First gear of a robot's wheel drive: it sits on the motor's knurled 2.3 mm shaft and drives a nylon wheel of 48 teeth, module 0.5, 20 degrees, profile shift −0.3.

The shaft centres are 15 mm apart. Measured from the motor's face, the wheel's teeth lie at 2.7 to 5.7, the motor's boss ends at 1.8 and the shaft at 6.5. The stage must reduce 4:1.

Peak torque is 20 mN m when the robot climbs a sill; speed is up to 6,300 rpm, both ways, in grease. Two go into each robot, so 120,000 a year.

A 4:1 reduction to 48 teeth means 12 teeth here. At 20 degrees, fewer than 17 teeth are undercut, and 12 need a shift of (17 − 12) / 17 = 0.29. I take +0.3, which the wheel's −0.3 cancels, so the centres stay at 15.

Acetal runs well against nylon and can be moulded to size with its teeth in one half of the mould. At 120,000 a year that beats cutting them.

The pinion is 4 wide for a wheel of 3, so small errors in pressing it on do not narrow the mesh. At the peak, 20 mN m / 3 mm = 6.7 N; over 3 mm of module 0.5 teeth that is about 15 MPa at the root.

The bore is 2.25, a light press on the shaft, whose knurl carries the torque. About 1.4 mm of plastic remains between bore and tooth root. A small chamfer at the bore's mouth starts the shaft.

The model, in FreeCAD:

```python
"""Wheel pinion. z = 0 is its end toward the motor, 2.3 from the motor's face."""

import math
import FreeCAD as App
import Part
from FreeCAD import Vector


def sin(angle):
    return math.sin(math.radians(angle))


def cos(angle):
    return math.cos(math.radians(angle))


def tan(angle):
    return math.tan(math.radians(angle))


def polar(radius, angle):
    return Vector(radius * cos(angle), radius * sin(angle), 0)


SHAFT_GRIP = 0.05                         # on a motor's shaft; its knurl stands 0.1 proud of this and is left out
FINE_M = 0.5
PINION_Z = 12
SHIFT = 0.3


def holes(d, z0, z1, lead):
    """A hole of diameter d from z0 up to z1; lead is the chamfer at the mouth at z0."""
    mouth = Part.makeCone(d / 2 + lead, d / 2, lead, Vector(0, 0, z0))
    drill = Part.makeCylinder(d / 2, z1 - z0 - lead, Vector(0, 0, z0 + lead))
    return mouth.fuse(drill)


def gear(module, teeth, shift=0.0, backlash=0.15):
    """Involute spur gear, 20 degrees, with a tooth on +x; backlash in modules for the pair."""
    pitch = module * teeth / 2
    base, tip, root = pitch * cos(20), pitch + module * (1 + shift), pitch - module * (1.25 - shift)

    def half(r):
        lean = math.acos(base / max(r, base))
        return math.degrees((math.pi / 2 + 2 * shift * tan(20) - backlash / 2) / teeth + tan(20) - math.radians(20) - math.tan(lean) + lean)

    start = max(base, root) if base - root > 0.05 else root
    flank = (start, start + 0.45 * (tip - start), tip)
    edges = []
    for k in range(teeth):
        a, b = 360 * k / teeth, 360 * (k + 1) / teeth
        rise = [polar(r, a - half(r)) for r in flank]
        fall = [polar(r, a + half(r)) for r in reversed(flank)]
        if start > root:
            edges.append(Part.LineSegment(polar(root, a - half(root)), rise[0]).toShape())
        edges.append(Part.Arc(*rise).toShape())
        edges.append(Part.LineSegment(rise[-1], fall[0]).toShape())
        edges.append(Part.Arc(*fall).toShape())
        if start > root:
            edges.append(Part.LineSegment(fall[-1], polar(root, a + half(root))).toShape())
        edges.append(Part.LineSegment(polar(root, a + half(root)), polar(root, b - half(root))).toShape())
    return Part.Face(Part.Wire(edges))


module = FINE_M
teeth = PINION_Z
shift = SHIFT
width = 4
bore = 2.3

pinion = gear(module, teeth, shift).extrude(Vector(0, 0, width))
pinion = pinion.cut(holes(bore - SHAFT_GRIP, 0, width, lead=0.25))

result = pinion
Part.show(result)
```
